A splash barrier between two neighbouring spray zones of a tunnel washer. It works in the space between the upper and lower runs of the conveyor, where jets point upward and curtains cannot hang.

- Datum: machine centreline and floor.
- It spans between two posts, whose inner faces are at ±672 mm. The posts are 40 mm deep along the conveyor.
- Below it the return chains pass, with their top at 823 mm.
- Above it are the chain tracks, with their underside at 933 mm. Two more tracks, 200 mm either side of the centreline, have their underside at 939 mm. All four are narrow bars; between them the belt is open to below, with its underside at 969 mm.
- Neither chains nor tracks may be touched.
- Load: splashes from nozzles working at 3 bar; the nearest spray pipe is about 250 mm away. It carries nothing else.
- Alkaline wash at 65 °C on one side of the first barrier, rinse water up to 80 °C on the other.
- Quantity: 80 a year.

Detergent thrown sideways under the belt would spoil the rinse, so the barrier should fill as much of the 110 mm between return chains and tracks as it safely can.

It is 94 mm high, from 832 to 926 mm. That leaves 9 mm above the chains, 7 mm under the chain tracks and 13 mm under the two middle ones. Between the tracks, over most of the width, 43 mm stay open up to the belt. Some spray will still pass through these gaps, most of it through the last.

A flat 1.5 mm sheet 1,344 mm long could flutter under the splashes. I fold its upper edge over by 20 mm, which makes an angle that is stiff along its whole length. The fold fits within the posts' 40 mm depth, so the ends butt fully against the posts and can be TIG-welded there.

Stainless 304 stands both the alkali and the hot rinse. One laser-cut blank and one open fold make the part, which suits 80 a year without tooling. It has no holes, as nothing passes through it.

The part in CadQuery (millimetres):

```python
"""Baffle. Keeps the lower sprays of neighbouring zones apart.

x = 0 is the machine's centreline; z = 0 is the lower edge, 832 above the floor.
"""

import cadquery as cq

T = 1.5  # skin sheet; every fold has an inside radius of one thickness
BAFFLE_Z0, BAFFLE_Z1, BAFFLE_LIP = 832, 926, 20  # between the chain's two runs
ROOF_X = 752
MID_POST = 80

half, high = ROOF_X - MID_POST, BAFFLE_Z1 - BAFFLE_Z0

result = (
    cq.Workplane("YZ")
    .moveTo(0, 0)
    .lineTo(0, high - 2 * T)
    .tangentArcPoint((2 * T, high), relative=False)
    .lineTo(BAFFLE_LIP, high)
    .lineTo(BAFFLE_LIP, high - T)
    .lineTo(2 * T, high - T)
    .tangentArcPoint((T, high - 2 * T), relative=False)
    .lineTo(T, 0)
    .close()
    .extrude(half, both=True)
)
```
